Design the beam that runs along each side of a spraying drone's frame and joins its front and rear ends. 800 a year; one design should fit left and right.

Measure x from the machine's centre line, y from its middle, z from arm level. End plates lie on the beam at z ±20, with M5 screws at x 160, y ±134, ±164 and ±194. The tank's ledges rest on top; M5 screws rise into them at x 161, y ±50, each through a 10 mm sleeve that must butt under the top face. The screws need 1.5 mm of room each way. On the outside, M4 screws for arm clips sit at y ±93 and ±111, z 0, and M3 cover screws at y ±156 and ±200, z 12.

The tank's belly reaches x 138, the cover's inside x 175, and corner blocks begin at y ±208.8. Power leads and hoses run along inside the beam and leave it sideways, inward. Peak bending is 95 N m. Expect pesticide and daily washing.

Cables must lie inside and come out sideways, so the beam is a channel open toward the middle. Stock 6061-T6 channel, 40 x 30 x 3 mm, needs only sawing to 410 mm, drilling, tapping and anodising. Its web stands at x 175 and its mouth at x 145, 7 mm from the tank. The ends stop 3.8 mm short of the corner blocks.

The weakest section is at the tank screws, where both flanges are drilled. About 2,600 mm³ remain: 95 N m gives 37 MPa, low enough for a load that repeats every flight.

There the upper flange has an 8 mm hole, for the 1.5 mm of room, and the lower one a 10.1 mm hole with a lead-in, so the sleeve passes below and stops above. The M5 and M4 holes take self-clinching nuts, since no spanner reaches inside. The M3 cover holes are tapped in the web. The hole pattern is the same end for end, so a half turn makes the other side's rail.

The part in OpenSCAD (millimetres):

```openscad
// Side rail, drawn as the left one. X runs inward from the web's outer face,
// which stands 175 mm from the machine's centre line; Y = 0 is the machine's
// middle and Z = 0 is arm level. ARM_Z and COVER_SCREW_Z are heights above
// the ground.

$fn = 96;
eps = 0.01;

// holes for self-clinching nuts
CLINCH_4_HOLE = 5.4;
CLINCH_5_HOLE = 6.4;
LEAD_IN = 0.5;
ARM_Z = 450;
RAIL_X = 175;
RAIL_H = 40;
RAIL_W = 30;
RAIL_WALL = 3;
RAIL_L = 410;
RAIL_BOLT_X = 160;
RAIL_BOLT_Y = [134, 164, 194];
GLUE_GAP = 0.1;
CLIP_Y = 102;
CLIP_SCREW = 9;
COVER_SCREW_Y = [156, 200];
COVER_SCREW_Z = 462;
TANK_SCREW_X = 161;
TANK_SCREW_Y = 50;
TANK_SCREW_HOLE = 8;
RAIL_SLEEVE_D = 10;
RAIL_SLEEVE_HOLE = RAIL_SLEEVE_D + GLUE_GAP;
BOTH = [-1, 1];

// A hole along Z: right through, or that deep on each side of the origin.
module bore(d, depth = 500) {
    cylinder(d = d, h = 2 * (depth + eps), center = true);
}

// A 90 degree cone that enters upward from the origin.
module countersink(d) {
    translate([0, 0, -eps])
        cylinder(h = d / 4 + eps, r1 = d / 2 + eps, r2 = d / 4);
}

module profile() {
    difference() {
        translate([0, -RAIL_H / 2])
            square([RAIL_W, RAIL_H]);
        translate([RAIL_WALL, -RAIL_H / 2 + RAIL_WALL])
            square([RAIL_W, RAIL_H - 2 * RAIL_WALL]);
    }
}

module rail() {
    difference() {
        rotate([90, 0, 0])
            linear_extrude(RAIL_L, center = true)
                profile();

        for (s = BOTH) {
            for (y = RAIL_BOLT_Y)
                translate([RAIL_X - RAIL_BOLT_X, s * y, 0])
                    bore(CLINCH_5_HOLE);

            for (side = BOTH)
                translate([0, s * CLIP_Y + side * CLIP_SCREW, 0])
                    rotate([0, 90, 0])
                        bore(CLINCH_4_HOLE, RAIL_WALL);

            for (y = COVER_SCREW_Y)
                translate([0, s * y, COVER_SCREW_Z - ARM_Z])
                    rotate([0, 90, 0])
                        bore(3, RAIL_WALL);

            translate([RAIL_X - TANK_SCREW_X, s * TANK_SCREW_Y, 0]) {
                bore(TANK_SCREW_HOLE);
                translate([0, 0, -RAIL_H / 2]) {
                    bore(RAIL_SLEEVE_HOLE, RAIL_WALL);
                    countersink(RAIL_SLEEVE_HOLE + 2 * LEAD_IN);
                }
            }
        }
    }
}

rail();
```
